At the two ends of a battery pack, bare metal contact strips face the module's front openings and its power electronics. Each of the four strips needs a cover against accidental contact.

The strip, measured from the cell's axis:
- a leg 22 mm wide, from 2 mm below to a bend that begins 14.4 mm below;
- a head that narrows to 9 mm wide at 7.5 mm above;
- on the axis, a hollow 9.4 mm wide in the otherwise flat outer face.

The pack reaches 29 V. The cover goes on by hand after welding, must stay clear of the bend, and must be flame retardant. Allow for placing it 0.5 mm off. Yearly need: 200,000.

At 29 V a thin film is ample, so handling decides the thickness: 0.25 mm of flame-retardant PC stays flat in the fingers and bridges the hollow. It is die-cut with an adhesive back, which suits a flat part and needs no fixing on the strip.

The outline follows the strip with a margin. A 21 mm disc covers the head, whose corners lie at most 8.7 mm from the axis, against a radius of 10.5 mm. Below it a 23 mm wide rectangle overlaps the leg by 0.5 mm at each side. It runs from the axis to 13.8 mm below it, 0.6 mm short of the bend, so the film lies on flat metal only and does not lift. Both ends are set by the 0.5 mm placing error. A rectangle from 1 mm to 14.2 mm below the axis would run 0.3 mm into the bend when placed that far low, and would bare a sliver up to 0.4 mm wide at the strip's shoulder when that far sideways. With the present one, the film 0.5 mm off still covers the shoulder and stays 0.1 mm clear of the bend. The price is a bare line of flat leg above the bend, 0.6 mm high, or 1.1 mm with the film placed high. The outer corners are rounded by 0.5 mm against peeling.

The part in CadQuery (millimetres):

```python
"""Insulator."""

import cadquery as cq

CELL_Z = 22
INSULATOR_D = 21
LINK_W = 22
LINK_BEND = 0.8  # height of the strip's bend
BEND_GAP = 0.6  # 0.5 for placing by hand, 0.1 to spare
TERMINAL_T = 0.8
FILM = 0.25
BOARD_Z = 4.4
BOARD_T = 1.6
BOARD_TOP = BOARD_Z + BOARD_T
LINK_DROP = CELL_Z - BOARD_TOP - TERMINAL_T

flap_h = LINK_DROP - LINK_BEND - BEND_GAP  # from the axis down
flap = (
    cq.Workplane("XY")
    .center(0, -flap_h / 2)
    .rect(LINK_W + 1, flap_h)
    .extrude(FILM)
    .edges("|Z")
    .fillet(0.5)
)

film = cq.Workplane("XY").circle(INSULATOR_D / 2).extrude(FILM).union(flap)

result = film
```
